A robot arm's internal harness is tied down on both sides of each moving joint. This part carries one tie point.

- Seat: typically a flat boss 17 mm wide with round ends and two M5 threads 14 mm apart. The first thread is the datum; the second lies toward the tie.
- It carries a rubber cushion 28 × 20 × 2 mm, long side along the line of the threads. The cushion's middle is 44 mm from the datum and its underside 14 mm above the boss.
- A cable bundle of 14 to 20 mm lies on the cushion. A tie must pass round both, and the cables may touch rubber only.
- Load: 20 N from the bundle, in any direction, reversing with every move.
- Surroundings: closed, greasy, no coolant.
- 8,000 a year.

The tie point is 14 mm higher than the seat and beyond its end, so a strip bent to a Z does the job: foot, riser, tongue. At 8,000 a year it is laser-cut from 2 mm DC01, bent, tumbled and zinc plated.

The strip is 14 mm wide. That is narrower than the 17 mm boss and leaves the 20 mm cushion standing 3 mm over each long edge, so the cables lie on rubber, 2 mm clear of the steel. The tongue ends at 56 mm, 2 mm short of the cushion's end. Under it 12 mm is free for the tie.

The worst bending is in the foot beside the second screw head. The bundle's middle lies up to 36 mm from there, and 20 N × 36 mm on a 14 × 2 mm section gives 77 MPa, which soft sheet bears. The inner bend radius is 2 mm, equal to the sheet. The riser stands at 25 mm, clear of the screw head, which ends at 18 mm. Two 5.5 mm holes take the screws.

CAD program (build123d, mm):

```python
"""Cable bracket."""

import math
from collections import namedtuple
from functools import cache
from build123d import *

PITCH = {3: 0.5, 4: 0.7, 5: 0.8, 6: 1, 8: 1.25, 10: 1.5, 12: 1.75, 16: 1.5, 20: 1.5, 36: 1.5}
TAP_DRILL = {3: 2.5, 4: 3.3, 5: 4.2, 6: 5, 8: 6.8, 10: 8.5, 12: 10.2, 16: 14.5, 20: 18.5}
CLEAR = {3: 3.4, 4: 4.5, 5: 5.5, 6: 6.6, 8: 9, 10: 11, 12: 13.5, 16: 18}
DRILL_POINT = math.tan(math.radians(20)) / 2  # length of a 140 degree point, in diameters
Holes = namedtuple("Holes", "seat points d depth kind")  # kind: "drill", "ream", "tap" (blind), "tap through", "spot" (ends in the drill's point) or "flat"


def up(height):
    return Pos(0, 0, height)


def spots(holes, height=0):
    return [holes.seat * Pos(x, y, height) for x, y in holes.points]


def through(holes, height, thickness):
    """The clearance holes that go with tapped ones, in a wall whose outer face lies that high over them."""
    return Holes(holes.seat * up(height), holes.points, CLEAR[holes.d], thickness, "drill")


def polygon(*points):
    return Face(Wire.make_polygon([(x, y, 0) for x, y in points]))


def spin(profile, seat=Location(), mode=Mode.ADD):
    """Revolves a closed profile of (diameter, z) about a seat's axis."""
    return revolve(seat * (Plane.XZ * polygon(*((d / 2, z) for d, z in profile))), Axis(seat.position, Plane(seat).z_dir), mode=mode)


def rod(*profile):
    """Closes an outer profile along the axis."""
    return [(0, profile[0][1]), *profile, (0, profile[-1][1])]


def reaming_drill(d):
    return round(d - (0.2 if d < 13 else 0.5), 1)


def drill(*patterns):
    for holes in patterns:
        d, depth = holes.d, holes.depth
        profile = rod((d, 0), (d, -depth))
        if holes.kind == "tap":
            core, floor = TAP_DRILL[d], depth + 2 * PITCH[d]
            profile[-1:] = [(core, -depth), (core, -floor), (0, -floor - core * DRILL_POINT)]
        if holes.kind == "spot":
            profile[-1] = (0, -depth - 0.3 * d)
        if holes.kind == "ream":
            core = reaming_drill(d)
            profile[-1:] = [(core, -depth), (core, -depth - 1), (0, -depth - 1 - core * DRILL_POINT)]
        tool = spin(profile, mode=Mode.PRIVATE)
        add([spot * tool for spot in spots(holes)], mode=Mode.SUBTRACT)


def near(a, b):
    return abs(a - b) < 0.01


BRACKET_PITCH = 14


def bracket_holes(seat):
    return Holes(seat, [(0, 0), (BRACKET_PITCH, 0)], 5, 9, "tap")


BRACKET_SHEET, BRACKET_WIDTH, BRACKET_BEND = 2, 14, 2
BRACKET_PATH = ((-8, 1), (25, 1), (25, 13), (56, 13))  # middle of the sheet: foot, riser, tongue


@cache
def make_cable_bracket():
    with BuildPart() as bracket:
        with BuildSketch(Plane.XZ):
            with BuildLine():
                half = BRACKET_SHEET / 2
                a, b, c, d = BRACKET_PATH
                Polyline(*(p for s in (half, -half) for p in ((a[0], a[1] + s), (b[0] - s, b[1] + s), (c[0] - s, c[1] + s), (d[0], d[1] + s))[::1 if s > 0 else -1]), close=True)
            make_face()
            for points, radius in ((((b[0] - half, b[1] + half), (c[0] + half, c[1] - half)), BRACKET_BEND), (((b[0] + half, b[1] - half), (c[0] - half, c[1] + half)), BRACKET_BEND + BRACKET_SHEET)):
                fillet([v for v in vertices() if any(near(v.X, x) and near(v.Y, y) for x, y in points)], radius)
        extrude(amount=BRACKET_WIDTH / 2, both=True)
        drill(through(bracket_holes(Location()), BRACKET_SHEET, BRACKET_SHEET))
    return bracket.part


result = make_cable_bracket()
```
